- Carries a propane cylinder in a cabinet bay and brings it out to the user.
- Cylinder: 13 kg full, body 300 mm in diameter. Its foot ring is 248 mm in diameter and 35 mm deep; the body's underside, just outside the ring, can bear weight. With the regulator it stands 375 mm above that underside.
- It rides on two ball slides, 45 mm high and 450 mm long, whose moving faces are 370 mm apart. Their centrelines lie 37 mm above the floor.
- Each moving face has 4.1 mm holes on its centreline, 65 and 385 mm from the front end.
- Travel is 330 mm. The bay is 533 mm high.
- Outdoor air; 1,500 a year.

I let the cylinder locate itself. A 250 mm hole takes the foot ring with 1 mm of play all round, and the body rests on the hole's edge. The ring's 35 mm of depth stops it sliding off, so there is no strap to undo.

The plate is 370 x 450 mm and lies 67 mm above the floor, which leaves 32 mm under the ring and about 90 mm over the regulator. Its sides fold down 55 mm, enough to cover the 45 mm slides below the bend, and are riveted to them. Front and back fold down 25 mm as stiffeners.

In front of the hole, a strip 100 mm wide spans from slide to slide. Half the weight at mid-span gives 64 x 370 / 4 = 5,900 Nmm, or 89 MPa in 2 mm sheet even without the fold. I use 430 stainless, laser cut and folded.

CAD program (CadQuery, mm):

```python
"""Cylinder holder. z = 0 is the ground, 118 mm below the bay's floor; y = 0 lies 46 mm in front of the slides' front ends."""

import cadquery as cq

PLATE = 2.0
RIVET = 4.1
SLIDE_L = 450
SLIDE_Y = 46
HOLDER_X = 185
HOLDER_TOP = 185
HOLDER_HOLE = 250
HOLDER_Y = SLIDE_Y + SLIDE_L / 2


def fold(width, span, depth, t=PLATE):
    """Folded sheet that spans along y, with a flange down each side and its top at z = 0."""
    outside = (
        cq.Workplane("XY", origin=(0, 0, -depth))
        .box(width, span, depth, centered=(True, True, False))
        .edges("|Y and >Z")
        .fillet(2 * t)
    )
    inside = (
        cq.Workplane("XY", origin=(0, 0, -depth))
        .box(width - 2 * t, span, depth - t, centered=(True, True, False))
        .edges("|Y and >Z")
        .fillet(t)
    )
    return outside.cut(inside)


def inset(length, t=PLATE):
    """The flat between two bends."""
    return length - 4 * t


sides = fold(2 * HOLDER_X, inset(SLIDE_L), 55)
ends = fold(SLIDE_L, inset(2 * HOLDER_X), 25).rotate((0, 0, 0), (0, 0, 1), 90)
tray = sides.union(ends).translate((0, HOLDER_Y, HOLDER_TOP))

tray = tray.faces(">Z").workplane(origin=(0, HOLDER_Y, HOLDER_TOP)).hole(HOLDER_HOLE)

rivets = (
    cq.Workplane("YZ", origin=(0, HOLDER_Y, HOLDER_TOP - 30))
    .pushPoints([(-160, 0), (160, 0)])
    .circle(RIVET / 2)
    .extrude(HOLDER_X + 5, both=True)
)

result = tray.cut(rivets)
```
